Job: join a leg strut of a drone to the skid that it stands on. Heights are from the skid's axis.

- Skid: a carbon tube, 20 mm outside, running through.
- Strut: a carbon tube, 20 mm outside and 18 mm inside, square to the skid. The axes cross, and the strut's end stands 12 mm from the skid's axis.
- Neither tube may be drilled. A damaged skid has to be replaceable without loosening the strut.
- In use the strut leans 19.5° from upright, about the skid's axis.
- Worst load: 250 N straight up from the ground, all at one tee, so about 236 N along the strut and 83 N across it.
- Grass, mud and sun.
- 240 a year.

Two crossing bores with clamps on different sides suit printing in nylon powder: no tool, no set-ups, and a tough part that gives a little on landing.

A barrel, 26 mm across and 32 mm long, takes the skid. An upright sleeve of 25 mm takes the strut and reaches 48 mm up, so it holds the strut over 36 mm against the sideways force. The walls are 3 and 2.5 mm.

About 2 mm of nylon lies between the strut's end and the skid. The strut pushes through it straight onto the skid, at 236 N over roughly 60 mm² of tube end, or 4 MPa, so the glue isn't needed to carry the landing.

Both bores are 20.05 mm and slit 1 mm wide. As printed they can come out some 0.3 mm tight, and the strut's lowest 6 mm has no slit to let it spring open. So both are reamed or sanded by hand until the tubes slide in, the strut right down to its floor. Two M3 screws through the outboard ear grip the skid, and one on the other side closes the sleeve on the strut, which is glued too. The skid is only clamped, so it can be changed once one of its glued end pieces is sawn off.

The model, in OpenSCAD:

```openscad
// Skid tee.

$fn = 96;

CLEAR_3 = 3.4;  // ISO 273 medium clearance hole
TUBE_FIT = 0.05;
SLIT = 1;
LEG_D = 20;
TEE_D = 26;
TEE_H = 48;
TEE_L = 32;
STRUT_FOOT = 12;
TEE_EAR = 17.5;
TEE_SCREW_Z = 40;

eps = 0.01;

// A cylinder along y, centred on the origin.
module cylinder_y(d, length) {
    rotate([90, 0, 0])
        cylinder(d = d, h = length, center = true);
}

// A plate centred on the origin, its edges along z rounded.
module rounded_plate(size, corner) {
    linear_extrude(size.z, center = true)
        offset(r = corner) offset(delta = -corner)
            square([size.x, size.y], center = true);
}

module tee() {
    ear = TEE_EAR + 4;

    difference() {
        union() {
            cylinder_y(TEE_D, TEE_L);
            cylinder(d = TEE_D - 1, h = TEE_H);
            translate([ear / 2, 0, 0])
                rounded_plate([ear, TEE_L - 4, 8], 3.5);
            translate([-ear / 2, 0, TEE_SCREW_Z])
                rotate([90, 0, 0])
                    rounded_plate([ear, 10, 8], 3.5);
        }

        // Tube bores
        cylinder_y(LEG_D + TUBE_FIT, TEE_L + 2 * eps);
        translate([0, 0, STRUT_FOOT])
            cylinder(d = LEG_D + TUBE_FIT, h = TEE_H);

        // Clamping slits
        translate([0, -TEE_L / 2 - eps, -SLIT / 2])
            cube([TEE_D, TEE_L + 2 * eps, SLIT]);
        translate([-TEE_D, -SLIT / 2, STRUT_FOOT + 6])
            cube([TEE_D, SLIT, TEE_H - STRUT_FOOT - 6 + eps]);

        // Clamping screws
        for (y = [-9, 9])
            translate([TEE_EAR, y, 0])
                cylinder(d = CLEAR_3, h = 8 + 2 * eps, center = true);
        translate([-TEE_EAR, 0, TEE_SCREW_Z])
            cylinder_y(CLEAR_3, 8 + 2 * eps);
    }
}

tee();
```
